Under each rotor of a spraying drone sits a sealed round pod with a motor controller inside. You are designing its bottom cover, which must also get rid of the controller's heat; the rotor's wash blows past it. 240 a year.

Take the pod's axis as datum, with the arm toward −x. The pod has a recess 72.2 mm across and 2 mm deep, and four M3 threads on a 62 mm circle at 45° to the arm. A gasket lies outside radius 34 mm, but passes inside the screws. The controller, 40 mm along x and 34 across, is bonded to the middle of the inner face. A navigation light with a 5.9 mm stem and a body of 8 × 11 mm goes on the outside at x = 25.5, glued on with sealant that also closes the gap round its stem. Air must pass in and out as the pod warms and cools, but not water: use the stick-on membrane, 8 mm across.

Heat decides the material: the controller is bonded straight to 6061 aluminium, which carries it to the air. The disc is 72 mm across and 2 mm thick, so it lies flush in the recess.

Five fins stand on the outside, 36 mm long, 2 wide and 2.5 high, at a pitch of 8. They lie right under the controller and add about 23% to the disc's outer area. They stop 3.5 mm short of the light's body, whose stem goes through a 6 mm hole in the disc.

The breathing hole is 3.4 mm, the same as the four screw holes, and sits at x = −27. There the 8 mm membrane fits between the controller's edge at 20 and the gasket at 34, with 3 mm to spare on either side.

The inner face is plain. The blank can lie on it, and the whole part is milled in one set-up, then anodised.

The model, in build123d:

```python
"""Pod lid."""

from math import cos, radians, sin, tan
from build123d import *

M3_CLEAR = 3.4
DRILL_POINT = 140
LID_D = 72
LID_T = 2
LID_SCREW_R = 31
POD_VENT_X = -27
LID_FINS, FIN_W, FIN_H, FIN_L, FIN_PITCH = 5, 2, 2.5, 36, 8
LIGHT_X = 25.5
LIGHT_STEM_D = 6


def on_circle(d, count, start=0):
    return [(d / 2 * cos(radians(start + 360 * k / count)), d / 2 * sin(radians(start + 360 * k / count))) for k in range(count)]


def rod(at, along, d, length, mode=Mode.ADD):
    add(Solid.make_cylinder(d / 2, length, Plane(at, z_dir=along)), mode=mode)


def hole(at, along, d, depth, point=False, lead_in=0):
    rod(at, along, d, depth, Mode.SUBTRACT)
    if point:
        tip = Plane(Vector(at) + Vector(along) * depth, z_dir=along)
        add(Solid.make_cone(d / 2, 0, d / 2 / tan(radians(DRILL_POINT / 2)), tip), mode=Mode.SUBTRACT)
    if lead_in:
        add(Solid.make_cone(d / 2 + lead_in, d / 2, lead_in, Plane(at, z_dir=along)), mode=Mode.SUBTRACT)


UP = (0, 0, 1)
BASE = (Align.CENTER, Align.CENTER, Align.MIN)
LID_SCREWS = on_circle(2 * LID_SCREW_R, 4, 45)

with BuildPart() as lid:
    Cylinder(LID_D / 2, LID_T, align=BASE)
    with BuildSketch():
        with GridLocations(1, FIN_PITCH, 1, LID_FINS):
            SlotOverall(FIN_L, FIN_W)
    extrude(amount=-FIN_H)
    for x, y in LID_SCREWS + [(POD_VENT_X, 0)]:
        hole((x, y, 0), UP, M3_CLEAR, LID_T)
    hole((LIGHT_X, 0, 0), UP, LIGHT_STEM_D, LID_T)

result = lid.part
```
